Where a camera drone's stem meets its boom, two halves clamp both tubes; this is the upper one, 240 a year. Take the crossing of the axes as datum, with both axes in the split plane z = 0 (mm): the boom runs along y, the stem leaves toward −x from x = −12.5, and both are octagons 20 wide and 24 high with 5 mm corners, the boom turned 35° about its axis so that two opposite corners lie in the plane. M3 bolts cross the boom at y = ±27 along its height and ±33 along its width, M3 screws enter the lower half at (−37, ±17), motor leads pass from tube to tube, an antenna socket with a 1/4-36 thread 2.8 long sits on the boom's outer corner face that looks 10° above the plane, and either boom end may lift with 60 N at 120.5 from the datum.

Because two of the boom's corners lie on the split, this half is nowhere undercut: it lifts straight off, and both channels can be milled from the open side. I make it of aluminium 7075 with 3 mm walls, which is also enough for the antenna's 2.8 mm of thread.

The boom sleeve is 78 mm long, so all four boom bolts fall inside it. The stem's sleeve reaches x = −42 and grips 29.5 mm of tube. A 4.6 mm web runs from the boom sleeve to the two screw lugs and braces the corner. The face stays 0.4 mm short of the split so that the clamp can close on the tubes.

The antenna's hole needs care. In the middle of its corner face, the thread would break out through the split face. Moved 0.8 mm up the face, it keeps about 0.7 mm of metal below it.

The model, in build123d:

```python
"""Tee top."""

import math
from build123d import *

LEAN, SLOPE = 3, 32  # the motors' tops lean outward; the stems rise from the body
KNEE = LEAN + SLOPE  # between the flats of a stem and those of its boom
TUBE = (20, 24, 5)  # octagon: width, height, corner
SPLIT, LEAD_IN = 0.4, 0.5  # half of the gap that stays open in a tight clamp; chamfer at its mouth
FLANK_PLAY = 0.1  # a clamp grips the tube's corner faces and leaves its flanks free
CLEAR3 = 3.2
TEE_WALL, TEE_LENGTH, TEE_LEG, TEE_WEB = 3, 78, 42, 5
TEE_UPRIGHT_Y, TEE_CROSS_Y = 27, 33
TEE_LUG, TEE_LUG_R = (-37, 17), 4.5
TEE_WEB_Y, TEE_WEB_R = 29, 8
TEE_KEY = 30  # from the boom: a screw from below enters the stem's wall, so that the tee can't slide off
SMA_THREAD = 6.35
SMA_SHIFT = 0.8


def octagon(grow=0):
    """Corners of the tubes' section, with every face moved out by grow."""
    x, y, corner = TUBE[0] / 2 + grow, TUBE[1] / 2 + grow, TUBE[2] + grow * (2 - math.sqrt(2))
    return [(x, corner - y), (x, y - corner), (x - corner, y), (corner - x, y), (-x, y - corner), (-x, corner - y), (corner - x, -y), (x - corner, -y)]


def channel(width, depth):
    """Half of the tubes' section, as a clamp grips it, with a lead-in at its mouth."""
    x, corner = width / 2 + FLANK_PLAY, TUBE[2] + FLANK_PLAY
    right = [(x + LEAD_IN, 0), (x + LEAD_IN, SPLIT), (x, SPLIT + LEAD_IN), (x, depth - corner), (x - corner, depth)]
    return right + [(-u, v) for u, v in reversed(right)]


def rounded(corners):
    """A polygon of (x, y, radius) corners."""
    with BuildSketch() as shape:
        Polygon(*[(x, y) for x, y, _ in corners], align=None)
        for x, y, radius in corners:
            if radius:
                fillet(shape.vertices().sort_by_distance((x, y, 0))[0], radius)
    return shape.sketch


def corner_face(grow):
    """The boom's upper outer corner face, grown to the tee's outside if need be: the antenna stands on it."""
    (x0, z0), (x1, z1) = octagon(grow)[1:3]
    return Location(((x0 + x1) / 2, 0, (z0 + z1) / 2), (0, 45, 0)) * Pos(-SMA_SHIFT, 0, 0)


side = 1
lug_hole = CLEAR3

boom = Location((0, 0, 0), (0, KNEE, 0))
lug_x, lug_y = TEE_LUG
flank = TUBE[0] / 2 + TEE_WALL
web = [(-TUBE[0] / 2, TEE_WEB_Y, 0), (-TUBE[0] / 2 - 2 * TEE_WALL, TEE_WEB_Y, 0), (lug_x + 3 * TEE_LUG_R, lug_y + 1, TEE_WEB_R),
       (lug_x, lug_y + TEE_LUG_R + 0.5, TEE_LUG_R), (-TEE_LEG, lug_y + TEE_LUG_R - 1, TEE_WALL)]
with BuildPart() as tee:
    with BuildSketch(Plane(boom * Plane.XZ.location)):
        Polygon(*octagon(TEE_WALL), align=None)
    extrude(amount=TEE_LENGTH / 2, both=True)
    with BuildSketch(Plane.YZ):
        Polygon(*octagon(TEE_WALL), align=None)
    extrude(amount=-TEE_LEG)
    extrude(rounded([*web, *[(x, -y, radius) for x, y, radius in reversed(web)]]), amount=TEE_WEB, both=True)
    split(bisect_by=Plane.XY.offset(side * SPLIT), keep=Keep.TOP if side > 0 else Keep.BOTTOM)
    with BuildSketch(Plane(boom * Plane.XZ.location)):
        Polygon(*octagon(), align=None)
    extrude(amount=TEE_LENGTH, both=True, mode=Mode.SUBTRACT)
    with BuildSketch(Plane.YZ):
        Polygon(*[(side * u, side * v) for u, v in channel(TUBE[0], TUBE[1] / 2)], align=None)
    extrude(amount=-2 * TEE_LEG, mode=Mode.SUBTRACT)
    with Locations(boom), Locations((0, -TEE_UPRIGHT_Y), (0, TEE_UPRIGHT_Y)):
        Hole(CLEAR3 / 2)
    with Locations(boom * Plane.YZ.location), Locations((-TEE_CROSS_Y, 0), (TEE_CROSS_Y, 0)):
        Hole(CLEAR3 / 2)
    with Locations((lug_x, -lug_y), (lug_x, lug_y)):
        Hole(lug_hole / 2)
    if side > 0:
        with Locations(boom * corner_face(TEE_WALL)):
            Hole(SMA_THREAD / 2, 2 * TEE_WALL)
    else:
        with Locations((-TEE_KEY, 0)):
            Hole(3 / 2)

result = tee.part
```
